A toy drone needs one piece on its back that shows two status lamps from below and works the power switch under a fingertip. Heights are from the floor, y runs aft from the middle of the rotors.
- It lies flush in a slot of the 1 mm top cover: 10.2 mm wide, from y -16.5 to the tail at 44.7. The cover is crowned, radius 43 mm across and 560 mm along, with its top at z 32.4, y 4.
- A deck touches the cover's underside. It is open, 29.6 mm wide, from y -22 to 17 and from 21.2 to 31, and has 1.8 mm holes on the centreline at y 19.1 and 39. Four tabs of the deck, 4.8 mm wide at y -10 and 3, reach into the front opening to 6.9 mm from the centreline.
- The switch's button is at y -12.5, top at z 26.3; 4 N, 0.25 mm travel.
- The cover goes on after this piece and must hold it down.
- 100,000 a year.

Light has to pass and one end has to bend at every press, so I mould it in translucent green PC, 1 mm thick to lie flush. At 9.8 mm wide it keeps 0.2 mm from the slot on each side.

The deck supports it from y 17 aft, so the front end is a free tongue, 29.5 mm long to the switch. A 1.8 mm plunger stops 0.4 mm above the button, so the key doesn't rest on it. Full travel is 0.65 mm. That bends the tongue to only 1.5 x 2,300 x 1 x 0.65 / 29.5² = 2.6 MPa, and nearly all of the finger's force is the switch's own 4 N.

Two 1.6 mm pegs locate the strip in the deck's holes. Four ears reach 1.5 mm past its edges, under the cover, so no screw is needed. They sit in the deck's openings, where there is room below the cover. But the last ears end at y 28, and a plain peg would leave the 16.7 mm from there to the tail free to lift: 3 x 2,300 x 0.82 x 1 / 16.7³ = 1.2 N under a fingernail would raise the end 1 mm. So the aft peg gets a drop of glue in its hole before the cover goes on. With the strip held there, 5.7 mm from its end, the same lift takes 3 x 2,300 x 0.82 x 1 / (5.7² x 16.7) = 10 N. The tongue has no stop of its own; the switch takes a hard push.

The model, in build123d:

```python
"""Light strip."""

import functools
import math
from build123d import *

HEIGHT = 37
WALL = 1
SPLIT_Z = 21  # the seam between the shells
HULL_W, NOSE_Y, TAIL_Y, NOSE_R, TAIL_R = 34.8, -35.5, 45.5, 15, 10.5
CROWN_Z, CROWN_Y, CROWN_R_ACROSS, CROWN_R_ALONG = 32.4, 4, 43, 560
COVER_INSET = 0.8
STRIP_W = 9.8
STRIP_T = 1
STRIP_Y = -16.3
STRIP_R = 2.5
PEG_D = 1.6
BOARD_Z = 23
BOARD_T = 0.8
BOARD_Z1 = BOARD_Z + BOARD_T
KEY_Y = -12.5
PLUNGER_D = 1.8
KEY_GAP = 0.4
STRIP_PEGS_Y, STRIP_EARS_Y, STRIP_EAR_L, STRIP_EAR_REACH = (19.1, 39), (-4, 26), 4, 1.5
SWITCH_H = 2.5
DOWN = (Align.CENTER, Align.CENTER, Align.MAX)


def tan(degrees):
    return math.tan(math.radians(degrees))


def crown_z(x, y):
    return CROWN_Z - x ** 2 / (2 * CROWN_R_ACROSS) - (y - CROWN_Y) ** 2 / (2 * CROWN_R_ALONG)


def oblong(x0, x1, y0, y1, radius=0):
    with BuildSketch(mode=Mode.PRIVATE) as plan:
        with Locations(((x0 + x1) / 2, (y0 + y1) / 2)):
            Rectangle(abs(x1 - x0), abs(y1 - y0))
        if radius:
            fillet(plan.vertices(), radius)
    return plan.sketch


def both_sides(part):
    return [part, part.mirror(Plane.YZ)]


@functools.cache
def hull_plan(inset=0):
    with BuildSketch() as plan:
        add(oblong(inset - HULL_W / 2, HULL_W / 2 - inset, NOSE_Y + inset, TAIL_Y - inset))
        fillet(plan.vertices().group_by(Axis.Y)[0], NOSE_R - inset)
        fillet(plan.vertices().group_by(Axis.Y)[-1], TAIL_R - inset)
    return plan.sketch


@functools.cache
def crown(drop=0):
    """All that lies under the curved top, so far below the cover's face."""
    half, sections = HULL_W / 2 + 12, []
    sag = CROWN_R_ACROSS - drop - math.sqrt((CROWN_R_ACROSS - drop) ** 2 - half ** 2)
    for y in (CROWN_Y - 56, CROWN_Y, CROWN_Y + 56):
        top = crown_z(0, y) - drop
        with BuildSketch(Plane.XZ.offset(-y)) as section:
            with BuildLine():
                ThreePointArc((-half, top - sag), (0, top), (half, top - sag))
                Polyline((half, top - sag), (half, 0), (-half, 0), (-half, top - sag))
            make_face()
        sections.append(section.sketch)
    with BuildPart() as body:
        loft(sections)
    return body.part


def boss(diameter, z0, z1=CROWN_Z, angle=1):
    """A post that hangs down to z0, where it has this diameter."""
    return Solid.make_cone(diameter / 2, diameter / 2 + (z1 - z0) * tan(angle), z1 - z0, Plane.XY.offset(z0))


def strip_plan(grow=0):
    return oblong(-STRIP_W / 2 - grow, STRIP_W / 2 + grow, STRIP_Y - grow, TAIL_Y + 5, STRIP_R + grow)


@functools.cache
def make_light_strip():
    """Lit from the board below; its free front end is the power key."""
    with BuildPart() as ears:  # they lie under the cover's edges
        for y in STRIP_EARS_Y:
            extrude(oblong(STRIP_W / 2 - STRIP_T, STRIP_W / 2 + STRIP_EAR_REACH, y - STRIP_EAR_L / 2, y + STRIP_EAR_L / 2), HEIGHT)
        add(crown(WALL), mode=Mode.INTERSECT)
        add(crown(WALL + STRIP_T), mode=Mode.SUBTRACT)
    with BuildPart() as pins:  # the key's plunger and two locating pegs, the aft one glued into the deck
        add(Pos(0, KEY_Y) * boss(PLUNGER_D, BOARD_Z1 + SWITCH_H + KEY_GAP, crown_z(0, KEY_Y) - WALL / 2))
        with Locations(*[(0, y, crown_z(0, y) - WALL / 2) for y in STRIP_PEGS_Y]):
            Cylinder(PEG_D / 2, 2.5 * WALL, align=DOWN)
    with BuildPart() as strip:
        extrude(Pos(Z=SPLIT_Z) * (strip_plan() & hull_plan(COVER_INSET)), HEIGHT - SPLIT_Z)
        add(crown(WALL - STRIP_T), mode=Mode.INTERSECT)
        add(crown(WALL), mode=Mode.SUBTRACT)
        add([*both_sides(ears.part), pins.part])
    return strip.part


result = make_light_strip()
```
